A tethered drone hangs its cable's strength member, a 3 mm aramid loop, under its belly. Datum: the underside of the belly's plastic floor, at the craft's centre.

- Floor 2.6 mm thick, with two 3.4 mm holes 16 mm apart.
- The ground is 12 mm below when the drone has landed; keep 2 mm clear of it.
- Above the floor, cooling fins start at 12 mm, and a 6.5 mm cable passes midway between the holes.
- Load: 0.4 kg in flight, 100 N downward in a snatch.
- The loop must not be cut or chafed, and must not slip off.
- Vibration, rain, road salt. One for each of 2,000 drones a year.

A closed, smooth loop of round wire is kind to aramid. I bend 3 mm stainless 304 into a U with legs 16 mm apart, and thread the legs M3, so no welding is needed.

The bends have a radius of 4.5 mm on the wire's centreline. The lowest point is 9 mm under the floor, 3 mm off the ground, which leaves 6 mm between wire and floor for the loop.

Each leg has 10.5 mm of thread, starting just above the bend. That takes a thin nut under the floor and a washer and lock nut above it, so the floor is clamped from both sides and vibration cannot loosen it. The legs end 8 mm above the floor's underside, 4 mm short of the fins.

Taken as a simple beam, 100 N in the middle gives 400 N mm. Over the wire's 2.65 mm³ that is 151 MPa, against about 205 MPa yield.

The model, in build123d:

```python
"""Tether eye. z = 0 is the ground; the underside of the belly's floor lies at z = 12."""

from build123d import *

EYE_D, EYE_SPAN, EYE_BEND, EYE_Z, EYE_TOP = 3, 16, 4.5, 4.5, 20  # U-bolt under the middle, for the tether's strength member
EYE_CHAMFER = 0.4

with BuildPart() as eye:
    with BuildLine(Plane.XZ) as path:
        FilletPolyline((-EYE_SPAN / 2, EYE_TOP), (-EYE_SPAN / 2, EYE_Z), (EYE_SPAN / 2, EYE_Z), (EYE_SPAN / 2, EYE_TOP), radius=EYE_BEND)
    with BuildSketch(Plane.XY.offset(EYE_TOP)):
        with Locations((-EYE_SPAN / 2, 0)):
            Circle(EYE_D / 2)
    sweep(path=path.wire())
    chamfer(eye.edges().group_by(Axis.Z)[-1], EYE_CHAMFER)

result = eye.part
```
